A mopping robot's water tank is filled through a hole in its lid, and this part closes the hole. The owner opens it with a fingertip at every filling, often with wet hands.

Take the lid's top face as zero. The hole is 14 mm across, in a lid 2 mm thick. Round it is a recess 0.9 mm deep, shaped like a drop: a 10 mm radius about the hole and a 5 mm radius about a point 14.4 mm away, joined by tangents. The tank slides into the robot under an edge only 0.7 mm above the lid.

A small pump draws the water out below, so air has to get in. The tank holds tap water with a little cleaner, and is tilted when carried. Quantity: 60,000 a year.

It has to seal, snap and bend in one piece, so it is silicone, injected and stripped out of the mould over its own bead.

The stem is 14.3 mm across in the 14 mm hole and seals by 0.15 mm of squeeze all round. Below the lid a bead of 15 mm holds it in. The stem is hollow, so the bead can fold inward when it is pulled, and its end tapers to 13.2 mm to find the hole.

The top is a 1.1 mm thick tab in the drop-shaped recess, with 0.3 mm of gap round its wide end. It stands 0.2 mm proud, so it passes the edge above with 0.5 mm to spare. Its narrow end lies away from the stem and is meant for the finger to lift. If it filled the recess as the wide end does, a 0.3 mm gap and 0.2 mm of standing edge would give a wet fingertip nothing to catch. So it is 4 mm shorter than that, which opens 4.3 mm of the recess to a fingernail, and the tab's lower edge has a 0.5 mm bevel all round to let the nail under.

A 1.3 mm hole through the middle lets air in behind the water. A tilted full tank can weep there; I accept a few drops for a plug without a valve.

The model, in build123d:

```python
"""Fill plug."""

import math
from build123d import *

DRAFT = 0.6
ADD = Mode.ADD
CUT = Mode.SUBTRACT


def polar(radius, angle, centre=(0, 0)):
    return centre[0] + radius * math.cos(math.radians(angle)), centre[1] + radius * math.sin(math.radians(angle))


def outline(points):
    """A sketch through corners (u, v) or (u, v, radius)."""
    with BuildSketch() as sketch:
        Polygon(*(p[:2] for p in points), align=None)
        for u, v, radius in (p for p in points if len(p) > 2 and p[2] > 0):
            fillet(sketch.vertices().sort_by_distance((u, v, 0))[0], radius)
    return sketch.face()


def disc(diameter, at=(0, 0)):
    with BuildSketch() as sketch, Locations(at):
        Circle(diameter / 2)
    return sketch.face()


def oval(a, ra, b, rb=None):
    """Two circles and the tangents between them."""
    rb = rb or ra
    way, spread = math.degrees(math.atan2(b[1] - a[1], b[0] - a[0])), math.degrees(math.acos((ra - rb) / math.dist(a, b)))
    with BuildSketch() as sketch:
        with BuildLine():
            ThreePointArc(polar(ra, way + spread, a), polar(ra, way + 180, a), polar(ra, way - spread, a))
            Line(polar(ra, way - spread, a), polar(rb, way - spread, b))
            ThreePointArc(polar(rb, way - spread, b), polar(rb, way, b), polar(rb, way + spread, b))
            Line(polar(rb, way + spread, b), polar(ra, way + spread, a))
        make_face()
    return sketch.face()


def prisms(sketches, start, end, along="z", draft=DRAFT):
    """Sketches drawn from level start to level end, narrowing by the draft. Along x they lie in (y, z), along y in (x, z)."""
    plane, way = {"x": (Plane.YZ, 1), "y": (Plane.XZ, -1), "z": (Plane.XY, 1)}[along]
    plane, amount, solids = plane.offset(way * start), way * (end - start), []
    for face in (f for s in (sketches if isinstance(sketches, list) else [sketches]) for f in s.faces()):
        solid = Solid.extrude(plane * face, plane.z_dir * amount)
        if draft:
            walls = [f for f in solid.faces() if abs(f.normal_at().dot(plane.z_dir)) < 0.5]
            solid = solid.draft(walls, plane, math.copysign(1, amount) * draft)
        solids.append(solid)
    return solids


def pad(sketches, start, end, along="z", draft=DRAFT, mode=ADD):
    add(prisms(sketches, start, end, along, draft), mode=mode)


def plain(sketches, start, end, along="z"):
    pad(sketches, start, end, along, 0)


def pierce(sketches, start, end, along="z"):
    pad(sketches, start, end, along, 0, CUT)


def turned(profile, at=(0, 0), angles=(45, 405)):
    """A profile (r, z) revolved about an upright axis."""
    solid = Solid.revolve(Plane.XZ * outline(profile), angles[1] - angles[0], Axis.Z)
    return Location((*at, 0), (0, 0, angles[0])) * solid


def turn(profile, at=(0, 0), angles=(45, 405), mode=ADD):
    add(turned(profile, at, angles), mode=mode)


with BuildPart() as part:
    plain(oval((0, 0), 9.7, (5.8, -8.7), 4.7), -0.9, 0.2)  # its narrow end leaves 4.3 of the recess open to a fingernail
    chamfer(part.faces().sort_by(Axis.Z)[0].edges(), 0.5)  # lets the nail under
    turn([(0, -0.9), (7.15, -0.9), (7.15, -2.2), (7.5, -2.8), (6.6, -5), (5.2, -5), (5.4, -1.2), (0, -1.2)])
    pierce(disc(1.3), -2, 1)  # vents the tank

result = part.part
```
